First gear in a toy's drive, on the shaft of a small motor that reaches 19,500 rpm unloaded and 0.56 mN m stalled.

- Shaft 1 mm, standing 5 mm out of the motor's face, where a 2.5 mm nose round it projects 0.5 mm; straight knurl of 1.08 mm over the ridges, from 1.5 to 4.5 mm off the motor's face.
- It drives a 20-tooth crown gear, module 0.5, 20 degrees, at 2.5 to 1. The crown's axis crosses the shaft's line 8.1 mm from the motor's face, and its teeth lie 4.9 to 5.9 mm from that axis.
- Tips of the crown's teeth are 1.65 mm from the shaft's axis; the face they stand on is 2.7 mm away.
- It must never slip or touch the motor, and should run quietly without grease.
- Needed: 60,000 a year.

Twenty teeth at 2.5 to 1 leave eight for the pinion. The load is tiny, 0.56 mN m / 2 mm = 0.28 N at the teeth, so moulded acetal is enough, and it runs more quietly than metal would at this speed.

The tip radius is 2.6 mm. That reaches 0.95 mm into the crown's teeth and stays 0.1 mm off the face behind them. A profile shift of +0.3 thickens the roots, which eight teeth need, and leaves about 1 mm of wall between root and bore.

The bore is 0.99 mm, so it presses on the plain shaft and the knurl's ridges bite 0.045 mm a side. A small lead-in starts it straight. The pinion is 4.2 mm long: flush with the shaft's end, it covers the whole knurl, spans the crown's teeth and still clears the motor's nose by 0.3 mm.

The model, in CadQuery:

```python
"""Motor pinion; z = 0 is its end toward the motor, 0.8 off the motor's face, and has the lead-in."""

import math
import cadquery as cq

LEAD = 0.2  # lead-in chamfer
SNUG = 0.01  # of the shaft's diameter, taken off the bore
MODULE, PRESSURE, BACKLASH = 0.5, 20, 0.05  # backlash: off each tooth
SHIFT = 0.3  # profile shift, in modules
PINION_Z = 8
DEDENDUM = 1.35
PINION_TIP = 2.6
MOTOR_SHAFT_D = 1
MOTOR_PINION_L = 4.2


def bore(d, mouth, floor, lead=LEAD):
    """A hole with a lead-in at its mouth."""
    way = math.copysign(1, floor - mouth)
    return (
        cq.Workplane("XZ")
        .polyline([(0, mouth), (d / 2 + lead, mouth), (d / 2, mouth + way * lead), (d / 2, floor), (0, floor)])
        .close()
        .revolve(360, (0, 0), (0, 1))
    )


def teeth(count, shift, tip):
    """Outline of involute teeth, the first on +x."""
    pitch = MODULE * count / 2
    base, root = pitch * math.cos(math.radians(PRESSURE)), pitch - MODULE * (DEDENDUM - shift)
    thick = MODULE * (math.pi / 2 + 2 * shift * math.tan(math.radians(PRESSURE))) - BACKLASH

    def spot(tooth, r, flank):
        roll = [math.tan(a) - a for a in (math.radians(PRESSURE), math.acos(min(base / r, 1)))]
        angle = tooth * 2 * math.pi / count + flank * (thick / 2 / pitch + roll[0] - roll[1])
        return (r * math.cos(angle), r * math.sin(angle))

    middle = 0.6 * base + 0.4 * tip
    profile = cq.Workplane("XY").moveTo(*spot(0, base, -1))
    for k in range(count):
        profile = (
            profile.threePointArc(spot(k, middle, -1), spot(k, tip, -1))
            .lineTo(*spot(k, tip, 1))
            .threePointArc(spot(k, middle, 1), spot(k, base, 1))
            .lineTo(*spot(k, root, 1))
            .lineTo(*spot(k + 1, root, -1))
        )
        if k < count - 1:
            profile = profile.lineTo(*spot(k + 1, base, -1))
    return profile.close()


pinion = (
    teeth(PINION_Z, SHIFT, PINION_TIP)
    .extrude(MOTOR_PINION_L)
    .cut(bore(MOTOR_SHAFT_D * (1 - SNUG), 0, MOTOR_PINION_L))
)

result = pinion
```
